Design the middle shell of a small servo: it carries the drive and closes against two other shells. Datum: deck face z 0, case centre x 0, y 0. Outline 40.7 x 20 at z 0; cover seam z -21.2; upper shell's wall 1.2.

- x -9.85: bearing 6x10x2.5 from z 1.7, 160 N radial. Potentiometer face z -6.8, Ø5 bush, Ø3 shaft rising through the bearing, screws Ø1.7 at y ±6.6.
- x 1.15: bush Ø4.5, z -1 to 0.35; its pin ends at z -1.25. Wheel Ø15.4, z 0.4 to 1.4, drops in from above.
- x 10.15: motor Ø17x17.8, face z -1.8, pilot Ø5x1.2, locating hole Ø1.6 at x 15.15; pinion Ø3.8 to z 1.8. Above it, pin Ø1.5 from z 2.75, 20 N, inside a rotating Ø7.4 hub closed at z 5.
- Screws Ø2 at (±17.9, ±7.6). Board top z -19.85.

-10 to 50 °C; 100,000 yearly.

One part has to place three axes, so deck, bearing boss and pin seats are moulded together in PA6-GF30. It is cored from below: the walls thin from 1.33 mm under the deck to 1.0 mm at the rim, with draft inside and out.

The bearing's inner ring sits on a hollow 6.02 mm spigot, which lets the potentiometer shaft through. Taken as a 6.2 mm tube at its foot, it sees 160 N × 2.95 mm / 21.5 mm³ = 22 MPa. Its shoulder is cut back for the wheel.

A 6.6 mm turret covers the motor pinion and holds the short pin. It is open toward the wheel, which can then drop straight down. Below it, a 5.05 mm hole in the deck locates the motor's pilot.

Under the deck, a curved wall steadies the motor and a 1.5 mm peg enters its locating hole, so it fits one way only. Ribbed bosses hold the potentiometer and ledges back the board. A 1 mm lip and four taller tongues locate the upper shell.

The model, in CadQuery:

```python
"""Middle case."""

import cadquery as cq
from math import radians, tan

CASE_L, CASE_W, CASE_R = 40.7, 20, 0.8
MIDDLE_H = 21.2
DRAFT, BLEND, EDGE, SEAM = 0.5, 0.4, 0.2, 0.1
SLIP = 0.05  # play at a locating lip, a pilot or a thrust face
ROOM = 0.2  # where sizes of several pieces add up
SCREW_X, SCREW_Y = 17.9, 7.6
SCREW_CLEAR = 2.15
POST_R = 2.25  # corner posts round the screws
TOP_WALL = 1.2
MIDDLE_WALL, DECK_T = 1.35, 1.8
LIP_T = 0.8
DECK_LIP_H = 1
LIP_DRAFT = 2
GUIDE_L, GUIDE_T, GUIDE_H = 4, 1.1, 2.6  # tongues that find the top case before its bushes reach the pins
RIB_T, CRADLE_H, CRADLE_X, GLUE_GAP = 1.1, 9, 5, 0.1
LEDGE_X, LEDGE_Y = (-13.5, -3), 7.7


class Gear:
    def __init__(self, module, teeth, shift, z0, z1):
        self.module, self.teeth, self.shift = module, teeth, shift
        self.z0, self.z1 = z0, z1

    @property
    def pitch_d(self):
        return self.module * self.teeth

    @property
    def tip_d(self):
        return self.pitch_d + 2 * self.module * (1 + self.shift)


SHIFT = 0.35
MOTOR_PINION = Gear(0.3, 10, SHIFT, 0.1, 1.8)
WHEEL_1 = Gear(0.3, 50, -SHIFT, 0.4, 1.4)
PINION_1 = Gear(0.3, 10, SHIFT, WHEEL_1.z0, 3.55)
PINION_2 = Gear(0.4, 10, SHIFT, 5, 10)
WHEEL_3 = Gear(0.4, 35, -SHIFT, 8, PINION_2.z1)
PINION_3 = Gear(0.5, 12, SHIFT, PINION_1.z1 + SLIP, WHEEL_3.z1)
OUTPUT_GEAR = Gear(0.5, 32, -SHIFT, 3.65, 7.65)
PRESS = 0.02  # of a bearing on its nylon spigot and a pin in its bush; twice this for a bearing or a bush in its nylon pocket
SEAT_LEAD = 0.15
OUTPUT_X = -9.85
CENTRE_X = OUTPUT_X + (OUTPUT_GEAR.pitch_d + PINION_3.pitch_d) / 2
MOTOR_X = CENTRE_X + (WHEEL_1.pitch_d + MOTOR_PINION.pitch_d) / 2
PIN_D, LONG_PIN_L, SHORT_PIN_L, PIN_TOP = 1.5, 13, 9, 11.75
BUSH_D, BUSH_BOSS_D, BUSH_LEAD, PIN_RELIEF_D = 4.5, 6.7, 0.2, 2
DECK_BUSH_Z = -1
TURRET_D, TURRET_BORE, TURRET_ROOF, TURRET_DRAFT = 6.6, 4.6, 2.2, 3
TURRET_BOSS_D, TURRET_SOCKET = 3.6, PIN_D - PRESS / 2  # carries 20 N at stall, none of it toward wheel 1


class Bearing:
    def __init__(self, bore, outside, width, land, z):
        self.bore, self.outside, self.width = bore, outside, width
        self.land = land  # outside of the inner ring
        self.z = z


LOWER = Bearing(6, 10, 2.5, 7.1, 1.7)
RELIEF = 0.15
LEAD_IN = 0.3
MOTOR_D = 17
MOTOR_L = 17.8
MOTOR_BUSH = 5
MOTOR_BUSH_H = 1.2
PEG_X, PEG_D, PEG_H = 5, 1.6, 1.2  # a peg under the deck enters the hole in the motor's face: the motor goes in one way only, true to 0.6 deg
INSULATOR_T = 0.25
POT_Z = -6.8
POT_BUSH = 5
POT_BORE = 3.3
POT_SCREW_Y = 6.6
POT_SCREW_L = 6
POT_PILOT = 1.4
POT_BOSS = 3.6
BOARD_TOP = -DECK_T - MOTOR_L - INSULATOR_T


def lean(height, angle=DRAFT):
    """How far a drafted wall moves over its height."""
    return height * tan(radians(angle))


CORNERS = [(x * SCREW_X, y * SCREW_Y) for x in (-1, 1) for y in (-1, 1)]


def level(z, x=0):
    return cq.Workplane("XY", origin=(x, 0, z))


def cone(r_bottom, r_top, height, x=0, y=0, z=0):
    """An upright cone that stands on z."""
    return cq.Workplane(obj=cq.Solid.makeCone(r_bottom, r_top, height, cq.Vector(x, y, z), cq.Vector(0, 0, 1)))


def turned(points):
    """A profile of (radius, z) revolved about Z."""
    return cq.Workplane("XZ").polyline(points).close().revolve(360, (0, 0, 0), (0, 1, 0))


def room_plan(wall, post_r, blend=BLEND):
    """The inside of a shell: a rectangle less the four screw posts."""
    return (
        cq.Sketch()
        .rect(CASE_L - 2 * wall, CASE_W - 2 * wall)
        .rarray(2 * (SCREW_X + POST_R), 2 * (SCREW_Y + POST_R), 2, 2)
        .rect(2 * (POST_R + post_r), 2 * (POST_R + post_r), mode="s")
        .reset()
        .vertices("not (<X or >X or <Y or >Y)")
        .fillet(post_r)
        .reset()
        .vertices("<X or >X or <Y or >Y")
        .fillet(blend)
        .reset()
    )


def bush_pocket(depth, pin_depth):
    """From its mouth along +Z: lead-in, seat, a shoulder for the bush, and room for the pin's end."""
    r = BUSH_D / 2 - PRESS
    return turned([(0, 0), (r + BUSH_LEAD, 0), (r, BUSH_LEAD), (r, depth), (PIN_RELIEF_D / 2, depth), (PIN_RELIEF_D / 2, pin_depth), (0, pin_depth)])


def turret():
    """Stands over the motor pinion and carries the short pin; it is open toward wheel 1, which passes it straight down."""
    top = PINION_2.z0 - SLIP
    boss_h = top - TURRET_ROOF
    wheel_x, wheel_r = CENTRE_X - MOTOR_X, WHEEL_1.tip_d / 2
    socket_r, socket_h = TURRET_SOCKET / 2, top - PIN_TOP + SHORT_PIN_L
    return (
        cone(TURRET_D / 2, TURRET_D / 2 - lean(top, 1), top - 1.5)
        .cut(cone(wheel_r + 0.25, wheel_r + 0.35, top, x=wheel_x))
        .union(cone(TURRET_BOSS_D / 2 + lean(boss_h), TURRET_BOSS_D / 2, boss_h, z=TURRET_ROOF))
        .cut(cone(wheel_r + SLIP, wheel_r + SLIP + lean(boss_h), boss_h, x=wheel_x, z=TURRET_ROOF))
        .cut(level(top).circle(socket_r).extrude(-socket_h))
        .cut(cone(socket_r, socket_r + SEAT_LEAD, 2 * SEAT_LEAD, z=top - 2 * SEAT_LEAD))
    )


def spigot():
    """Carries the lower bearing's inner ring on a shoulder that is cut back for wheel 1."""
    r, top = (LOWER.bore + PRESS) / 2, LOWER.z + LOWER.width - RELIEF
    post = turned([(0, 0), (LOWER.land / 2, 0), (LOWER.land / 2 - SLIP, LOWER.z), (r, LOWER.z), (r, top - LEAD_IN), (r - LEAD_IN / 2, top), (0, top)])
    wheel_r = WHEEL_1.tip_d / 2 + ROOM
    return post.cut(cone(wheel_r, wheel_r + lean(LOWER.z), LOWER.z, x=CENTRE_X - OUTPUT_X))


def guides():
    """Four tongues on the lip, beside the output and between the wheels, with a lead-in."""
    outside = CASE_W / 2 - TOP_WALL - SLIP
    y = outside - GUIDE_T / 2
    return (
        level(0)
        .pushPoints([(x, side * y) for x in (OUTPUT_X, (CENTRE_X + MOTOR_X) / 2) for side in (-1, 1)])
        .rect(GUIDE_L, GUIDE_T)
        .extrude(GUIDE_H, taper=LIP_DRAFT)
        .faces(">Z")
        .edges("<Y or >Y")
        .chamfer(LEAD_IN)
    )


def motor_cradle():
    """A curved wall that holds the motor against the two far posts."""
    r = MOTOR_D / 2 + GLUE_GAP
    side = level(-DECK_T, -CRADLE_X - CASE_L / 2).rect(CASE_L, CASE_L).extrude(-CRADLE_H, taper=DRAFT)
    rib = level(-DECK_T, -CRADLE_X - RIB_T / 2).rect(RIB_T, CASE_W - MIDDLE_WALL).extrude(-CRADLE_H, taper=DRAFT)
    return (
        level(-DECK_T)
        .circle(r + RIB_T)
        .extrude(-CRADLE_H, taper=DRAFT)
        .intersect(side)
        .union(rib)
        .cut(level(-DECK_T).circle(r).extrude(-CRADLE_H, taper=-DRAFT))
        .translate((MOTOR_X, 0, 0))
    )


def pot_seat():
    """A ring round the potentiometer's bush, with a web to the two screw bosses at the walls."""
    height = POT_Z + DECK_T
    wall_y = (CASE_W - MIDDLE_WALL) / 2
    boss = (
        level(-DECK_T, OUTPUT_X)
        .moveTo(-POT_BOSS / 2, wall_y)
        .lineTo(-POT_BOSS / 2, POT_SCREW_Y)
        .threePointArc((0, POT_SCREW_Y - POT_BOSS / 2), (POT_BOSS / 2, POT_SCREW_Y))
        .lineTo(POT_BOSS / 2, wall_y)
        .close()
        .extrude(height, taper=DRAFT)
    )
    return (
        level(-DECK_T, OUTPUT_X)
        .circle(POT_BUSH / 2 + 1)
        .extrude(height, taper=DRAFT)
        .union(level(-DECK_T, OUTPUT_X).rect(RIB_T, 2 * POT_SCREW_Y).extrude(height, taper=DRAFT))
        .union(boss)
        .union(boss.mirror("XZ"))
        .cut(level(-DECK_T, OUTPUT_X).circle(POT_BUSH / 2 + SLIP).extrude(height, taper=-DRAFT))
    )


def make_middle_case():
    """Origin: the middle of the gear deck."""
    outline = cq.Sketch().rect(CASE_L, CASE_W).vertices().fillet(CASE_R).reset()
    case = level(0).placeSketch(outline).extrude(-MIDDLE_H, taper=DRAFT).faces("<Z").edges().chamfer(SEAM)
    depth = MIDDLE_H - DECK_T
    room = (
        level(-MIDDLE_H)
        .placeSketch(room_plan(MIDDLE_WALL - lean(depth), POST_R - lean(depth), BLEND + lean(depth)))
        .extrude(depth, taper=DRAFT)
        .faces(">Z")
        .edges()
        .fillet(0.3)
    )
    case = case.cut(room)

    # Under the deck: motor cradle and peg, potentiometer seat and ledges for the board
    case = case.union(motor_cradle())
    peg = level(-DECK_T, MOTOR_X + PEG_X).circle(PEG_D / 2 - SLIP).extrude(-PEG_H).faces("<Z").edges().chamfer(LEAD_IN)
    case = case.union(peg).union(pot_seat())
    for side in (-1, 1):
        case = case.cut(cone(POT_PILOT / 2 + lean(POT_SCREW_L), POT_PILOT / 2, POT_SCREW_L, OUTPUT_X, side * POT_SCREW_Y, POT_Z))
    ledge_end = (CASE_W - MIDDLE_WALL) / 2
    ledges = (
        level(-DECK_T)
        .pushPoints([(x, side * (LEDGE_Y + ledge_end) / 2) for x in LEDGE_X for side in (-1, 1)])
        .rect(RIB_T + 0.1, ledge_end - LEDGE_Y)
        .extrude(BOARD_TOP + DECK_T, taper=DRAFT)
    )
    case = case.union(ledges)

    # On the deck: locating lip and guides, bearing spigot, boss of the bush and turret
    lip = (
        level(0)
        .placeSketch(room_plan(TOP_WALL + SLIP, POST_R + SLIP))
        .extrude(DECK_LIP_H, taper=LIP_DRAFT)
        .cut(
            level(0)
            .placeSketch(room_plan(TOP_WALL + SLIP + LIP_T, POST_R + SLIP + LIP_T, EDGE))
            .extrude(DECK_LIP_H, taper=-LIP_DRAFT)
        )
    )
    case = case.union(lip).union(guides())
    case = case.union(spigot().translate((OUTPUT_X, 0, 0)))
    bore_l = DECK_T + LOWER.z + LOWER.width - RELIEF
    case = case.cut(cone(POT_BORE / 2 + lean(bore_l), POT_BORE / 2, bore_l, x=OUTPUT_X, z=-DECK_T))
    boss_h = PINION_1.z0 - ROOM
    pocket = bush_pocket(boss_h - DECK_BUSH_Z, boss_h - PIN_TOP + LONG_PIN_L)
    case = case.union(level(0, CENTRE_X).circle(BUSH_BOSS_D / 2).extrude(boss_h))
    case = case.cut(pocket.rotate((0, 0, 0), (1, 0, 0), 180).translate((CENTRE_X, 0, boss_h)))
    case = case.union(turret().translate((MOTOR_X, 0, 0)))
    case = case.cut(turret_core())
    for x, y in CORNERS:
        case = case.cut(cone(SCREW_CLEAR / 2 + lean(MIDDLE_H), SCREW_CLEAR / 2, MIDDLE_H, x, y, -MIDDLE_H))
    return case


def turret_core():
    """The pilot for the motor's bush and the room for its pinion."""
    r, pilot = TURRET_BORE / 2, MOTOR_BUSH / 2 + SLIP / 2
    step = MOTOR_BUSH_H + 0.1 - DECK_T
    core = turned([(0, -DECK_T), (pilot + LEAD_IN, -DECK_T), (pilot, LEAD_IN - DECK_T), (pilot, step), (r, step), (r - lean(TURRET_ROOF - step, TURRET_DRAFT), TURRET_ROOF),
                   (0, TURRET_ROOF)])
    return core.translate((MOTOR_X, 0, 0))


result = make_middle_case()
```
